Fixed pedestal of a robot arm. Datum: foot underside on the waist axis, z up.
- Floor plate: M16 screws at (±130, ±130), 12 mm dowels at (85, 142) and (-85, -142).
- Waist reducer: fixed output Ø168 seated at z 211, twelve M10 on Ø142, screwed from below. Its turning case is Ø199 down to z 219 and Ø250 from z 241 up, with screw heads down to z 231 within Ø249.
- Cable sleeve Ø55 through the middle, flange Ø90 against z 194 from below, four M5 on Ø78.
- Earth screw M5 at (-69, 18), entering the deck at z 194 from below, on bare metal.
- Connector plate 146 x 170 on the face x -212, six M5 at y ±65, z 30, 102, 174; sockets reach inside.
- Stop pin Ø25 at x -178, standing up from z 208; hit sideways at z 256 with up to 21 kN; replaceable from outside.
- Zero pin Ø8 at x -141, entering at z 267.
- 2.5 kN m overturning. Old grease must drain outside.
- 300 yearly.

A hollow pedestal with a deck, a cable room and several bosses suits one sand casting. Ductile iron gives stiffness and takes the stop's blow without cracking. Overturning stresses the 12 mm barrel wall by less than 10 MPa, so stiffness and pouring set the wall.

The barrel is 276 mm across at the foot and ends at z 238, 3 mm under the turning flange. The deck is milled on both sides to 17 mm under the reducer, with a 4 mm deep pilot. The core leaves the underside open for the screws and the sleeve.

The connector box grows out of the barrel's back and also carries the stop pin, in a 48 mm boss with a 38 mm deep socket. An M6 set screw from the rear frees a bent pin. A post beside it lifts the zero hole to z 267.

A sump round the sleeve leads through a cross drilling to an M8 outlet. One dowel seat is a hole and the other a slot, so bases interchange.

The model, in CadQuery:

```python
"""Base."""

import math
import cadquery as cq

PITCHES = {5: 0.8, 8: 1.25}  # metric coarse
TAP_DRILL = {5: 4.2, 8: 6.8}
CLEAR = {10: 11, 16: 18}
LEAD = 0.5  # lead-in chamfer of bores and spigots
PLAY = 0.04  # a spigot is this much under its bore
DOWEL_FLOAT = 2  # a dowel's slot is this much longer than wide
BLEND = 6
STOCK = 3  # left on the castings for machining


def polar(r, angle, centre=(0, 0)):
    return centre[0] + r * math.cos(math.radians(angle)), centre[1] + r * math.sin(math.radians(angle))


def ring(pcd, count, start=0, centre=(0, 0)):
    return [polar(pcd / 2, start + 360 * k / count, centre) for k in range(count)]


def grid(xs, ys):
    return [(x, y) for x in xs for y in ys]


J1_OUT_D, J1_OUT_PCD, J1_OUT_COUNT = 168, 142, 12  # output flange of J1's reducer
ZERO_PIN = 8
FOOT, FOOT_T, FOOT_R = 320, 25, 30
FOOT_BOLTS = grid((-130, 130), (-130, 130))
FOOT_DOWELS, DOWEL_D, DOWEL_L = [(85, 142), (-85, -142)], 12, 30
BARREL_R, BARREL_TOP_R, BASE_WALL = 138, 134, 12
WELL_R, NECK_TOP = 127.5, 238
DECK_TOP, DECK_SEAT, DECK_RIM_UNDER, DECK_UNDER = 215, 211, 197, 194
BOX_BACK, BOX_W, BOX_H = -212, 156, 198
WINDOW_W, WINDOW_H, WINDOW_Z = 112, 132, 102
STOP_AT = (-178, 0)
STOP_PIN_D = 25
STOP_TOP = 267
STOP_BOSS_D, STOP_BOSS_Z, STOP_SOCKET, STOP_SCREW_Z = 48, (164, 208), 38, 191
J1_ZERO_X, ZERO_POST_D = -141, 17
SUMP_D, SUMP_DEPTH, DRAIN_Z, DRAIN_WAY = 63, 9, 205.5, 105  # J1's old grease runs down round the sleeve and leaves here
SLEEVE_D = 55
SLEEVE_BOLTS = ring(78, 4, 45)
PANEL_BOLTS = grid((-65, 65), (-72, 0, 72))
BASE_EARTH = polar(71, 165)
STOP_WALL = STOP_AT[0] - STOP_PIN_D / 2 - BOX_BACK


def rounded(width, height, radius):
    return cq.Sketch().rect(width, height).vertices().fillet(radius)


def turned(points):
    """Revolves a profile of (r, z) about Z. A corner (r, z, radius) is rounded."""
    profile = cq.Sketch().face(cq.Wire.makePolygon([cq.Vector(p[0], p[1], 0) for p in points], close=True))
    for p in points:
        if len(p) > 2:
            corner = cq.selectors.NearestToPointSelector((p[0], p[1], 0))
            profile = profile.reset().vertices(corner).fillet(p[2])
    return cq.Workplane("XZ").placeSketch(profile.reset()).revolve(360, (0, 0), (0, 1))


def cone(r1, r2, height, at):
    return cq.Workplane(obj=cq.Solid.makeCone(r1, r2, height, cq.Vector(*at), cq.Vector(0, 0, 1)))


def blend(body, piece, radius):
    """Joins a piece to the body and fillets the edges where their surfaces meet."""
    shells = body.val().Shells() + piece.val().Shells()

    def meets(edge):
        middle = cq.Vertex.makeVertex(*edge.positionAt(0.5).toTuple())
        return all(shell.distance(middle) < 0.01 for shell in shells)

    return body.union(piece).edges().filter(meets).fillet(radius)


def seat(d, depth):
    """A machined seat with its lead-in, down from the origin."""
    return turned([(0, -depth), (d / 2, -depth), (d / 2, -LEAD), (d / 2 + LEAD, 0), (0, 0)])


def tap(body, plane, spots, d, depth, beyond=0):
    """Blind threads along the plane's normal, drawn at the major diameter and drilled three pitches deeper."""
    return (
        body.copyWorkplane(cq.Workplane(plane))
        .pushPoints(spots).circle(TAP_DRILL[d] / 2).cutBlind(depth + 3 * PITCHES[d] + beyond)
        .pushPoints(spots).circle(d / 2).cutBlind(depth)
    )


def base_body():
    foot = (
        cq.Workplane("XY", origin=(0, 0, -STOCK))
        .placeSketch(rounded(FOOT, FOOT, FOOT_R))
        .extrude(FOOT_T + STOCK, taper=2)
        .faces(">Z").edges().fillet(3)
    )
    barrel = turned([(0, 0), (BARREL_R + 14, 0), (BARREL_R + 14, FOOT_T - 1), (BARREL_R, FOOT_T + 0.5, 9), (BARREL_TOP_R, NECK_TOP, 2.5),
                     (WELL_R + 0.5, NECK_TOP, 2), (WELL_R - 0.5, DECK_TOP, 5), (0, DECK_TOP)])
    # connector box
    box = (
        cq.Workplane("XY", origin=(BOX_BACK - 5.5 + 130 / 2, 0, -STOCK))
        .placeSketch(rounded(130, BOX_W + 6, 12))
        .extrude(BOX_H + STOCK, taper=1.1)
        .faces(">Z").edges().fillet(6)
    )
    body = blend(foot.union(barrel), box, BLEND)
    # boss of the stop pin
    boss = cone(STOP_BOSS_D / 2, STOP_BOSS_D / 2 - 1, STOP_BOSS_Z[1] + STOCK - BOX_H + 2, (*STOP_AT, BOX_H - 2))
    body = blend(body, boss, 4)
    # post of the zero pin
    return body.union(cone(ZERO_POST_D / 2 + 2, ZERO_POST_D / 2, STOP_TOP + STOCK - BOX_H + 2, (J1_ZERO_X, 0, BOX_H - 2)))


def base_room():
    inner = BARREL_R - BASE_WALL
    room = turned([(0, -STOCK), (inner + 1, -STOCK), (inner - 4, DECK_RIM_UNDER, 12), (90, DECK_RIM_UNDER),
                   (84, DECK_UNDER - STOCK), (0, DECK_UNDER - STOCK)])
    box = (
        cq.Workplane("XY", origin=(BOX_BACK + 10 + 120 / 2, 0, -STOCK))
        .placeSketch(rounded(120, WINDOW_W + 8, 8))
        .extrude(BOX_H - BASE_WALL + STOCK, taper=1)
        .faces(">Z").edges().fillet(5)
    )
    # window behind the connector plate
    window = (
        cq.Workplane("YZ", origin=(BOX_BACK - 8, 0, WINDOW_Z))
        .placeSketch(rounded(WINDOW_W, WINDOW_H, 10))
        .extrude(26)
    )
    # the stop pin's boss goes on under the roof
    boss = cone(STOP_BOSS_D / 2 - 2, STOP_BOSS_D / 2 + 6, BOX_H - STOP_BOSS_Z[0], (*STOP_AT, STOP_BOSS_Z[0]))
    return room.union(box).union(window).cut(boss)


base = base_body().cut(base_room())

# machined faces: underside, top of the zero post, back of the connector box
base = base.intersect(
    cq.Workplane("XY", origin=(BOX_BACK, 0, 0)).box(2000, 2000, STOP_TOP, centered=(False, True, False))
)
base = base.cut(cq.Workplane("XY", origin=(0, 0, DECK_UNDER - 10)).circle(190 / 2).extrude(10))  # seat of the carrier's screws
base = base.cut(cq.Workplane("XY", origin=(*STOP_AT, STOP_BOSS_Z[1])).circle(STOP_BOSS_D / 2 + 1).extrude(20))

# seats of the reducer, the sump, the sleeve and the stop pin
base = (
    base.cut(seat(J1_OUT_D + PLAY, DECK_TOP - DECK_SEAT).translate((0, 0, DECK_TOP)))
    .cut(seat(SUMP_D, SUMP_DEPTH).translate((0, 0, DECK_SEAT)))
    # the sleeve and its O-ring enter from below
    .cut(seat(SLEEVE_D + PLAY, DECK_SEAT - SUMP_DEPTH - DECK_UNDER)
         .rotate((0, 0, 0), (1, 0, 0), 180).translate((0, 0, DECK_UNDER)))
    .cut(seat(STOP_PIN_D + PLAY, STOP_SOCKET).translate((*STOP_AT, STOP_BOSS_Z[1])))
)

# seats for two dowels: a reamed hole locates the piece, and a slot clocks it
first, second = FOOT_DOWELS
dowel_angle = math.degrees(math.atan2(first[1] - second[1], first[0] - second[0]))
base = (
    base.copyWorkplane(cq.Workplane("XY"))
    .pushPoints([first]).circle(DOWEL_D / 2).cutBlind(DOWEL_L / 2 + 1)
    .pushPoints([second]).slot2D(DOWEL_FLOAT + DOWEL_D + PLAY, DOWEL_D + PLAY, dowel_angle).cutBlind(DOWEL_L / 2 + 1)
)

# foot bolts, deck bolts and the sleeve's threads, zero pin
base = (
    base.copyWorkplane(cq.Workplane("XY", origin=(0, 0, FOOT_T)))
    .pushPoints(FOOT_BOLTS).cboreHole(CLEAR[16], 34, 2, FOOT_T)
    .copyWorkplane(cq.Workplane("XY", origin=(0, 0, DECK_SEAT)))
    .pushPoints(ring(J1_OUT_PCD, J1_OUT_COUNT)).hole(CLEAR[10], DECK_SEAT - DECK_UNDER)
    .pushPoints(SLEEVE_BOLTS).hole(5, DECK_SEAT - DECK_UNDER)
    .copyWorkplane(cq.Workplane("XY", origin=(0, 0, STOP_TOP)))
    .pushPoints([(J1_ZERO_X, 0)]).hole(ZERO_PIN, 12)
)

# earth thread, connector plate's threads and the stop pin's screw
back = cq.Plane(origin=(BOX_BACK, 0, 0), xDir=(0, 1, 0), normal=(1, 0, 0))
base = tap(base, cq.Plane(origin=(0, 0, DECK_UNDER), xDir=(1, 0, 0), normal=(0, 0, 1)), [BASE_EARTH], 5, 11)
base = tap(base, back, [(y, z + WINDOW_Z) for y, z in PANEL_BOLTS], 5, 12)
base = (
    base.copyWorkplane(cq.Workplane(back))
    .pushPoints([(0, STOP_SCREW_Z)]).circle(6 / 2).cutBlind(STOP_WALL + 1)
)

# J1's grease outlet and drain
OUTLET_R = BARREL_TOP_R + 0.7
DRAIN_R = OUTLET_R - (11 + 3 * PITCHES[8] + 30)
inward = (*polar(-1, DRAIN_WAY), 0)
outlet = cq.Plane(origin=(*polar(OUTLET_R, DRAIN_WAY), DRAIN_Z), xDir=(0, 0, 1), normal=inward)
drain = cq.Plane(origin=(*polar(DRAIN_R, DRAIN_WAY), DRAIN_Z), xDir=(0, 0, 1), normal=inward)
base = tap(base, outlet, [(0, 0)], 8, 11, beyond=30)
base = base.copyWorkplane(cq.Workplane(drain)).pushPoints([(0, 0)]).circle(5 / 2).cutBlind(60)
# the larger drill's point, at the drain's step
base = base.cut(
    cq.Workplane(obj=cq.Solid.makeCone(TAP_DRILL[8] / 2, 0, 0.3 * TAP_DRILL[8], drain.origin, cq.Vector(*inward)))
)

result = base
```
